Inside each air muscle of an arm exoskeleton, a pull wire ends in a closed tube. A sliding piece must hold the wire's end there, transmit the pull, and follow a spring down when the wire goes slack.

Interfaces, measured down from the lower face of the muscle's lid:
- The lid face has a 4.7 mm hole. The piece stops against it when pulled.
- A compression spring, 7.4 mm outside and 6.2 mm inside, starts at the lid and is 51 mm long in that position.
- The tube's bore is 8 mm and its floor lies 174 mm down. The piece must be able to drop 106 mm.
- The wire is 2 mm thick, with a barrel of 4.5 x 12 mm already swaged on.

Further needs:
- Pull: 750 N.
- It goes on to the finished cable without tools.
- 20 pieces a year.

Because the barrel is already on the wire, the wire has to enter from the side. A 2.5 mm slot therefore runs the whole length, just past the centre. The barrel is then drawn up into a cup of 4.6 mm bore, 12 mm deep, and can't leave sideways.

A 5.8 mm shank runs up inside the spring for its full 51 mm and meets the lid. The pull thus goes straight from barrel to lid and never through the spring. Below it a 7.6 mm body, 15 mm long, carries the spring and guides the piece in the 8 mm tube. The total of 66 mm leaves 108 mm of drop.

The tightest places are the cup's floor and the shank's end. Each has about 7.5 mm² left beside the slot, so 750 N gives some 100 MPa. Brass bears that, slides dry in the tube and turns easily; the slot is milled afterwards.

CAD program (FreeCAD, mm):

```python
"""Wire stopper. The wire is laid in through the slot, and its barrel drawn up into the cup.
z points up to the lid; z = 0 is the step that carries the spring, 51 below the lid's face when pulled."""

import FreeCAD as App
import Part
from FreeCAD import Vector

WIRE_HOLE = 2.5
BARREL_LONG = 12
STOPPER_D, STOPPER_FLANGE, STOPPER_SHANK, STOPPER_CUP = 7.6, 15, 5.8, 4.6
SPRING_FITTED = 51

bottom = Vector(0, 0, -STOPPER_FLANGE)

flange = Part.makeCylinder(STOPPER_D / 2, STOPPER_FLANGE, bottom)
shank = Part.makeCylinder(STOPPER_SHANK / 2, SPRING_FITTED)
cup = Part.makeCylinder(STOPPER_CUP / 2, BARREL_LONG, bottom)
slot = Part.makeBox(STOPPER_D, WIRE_HOLE, STOPPER_FLANGE + SPRING_FITTED,
                    Vector(-WIRE_HOLE / 2, -WIRE_HOLE / 2, -STOPPER_FLANGE))

stopper = flange.fuse(shank).cut(cup).cut(slot).removeSplitter()

result = stopper
Part.show(result)
```
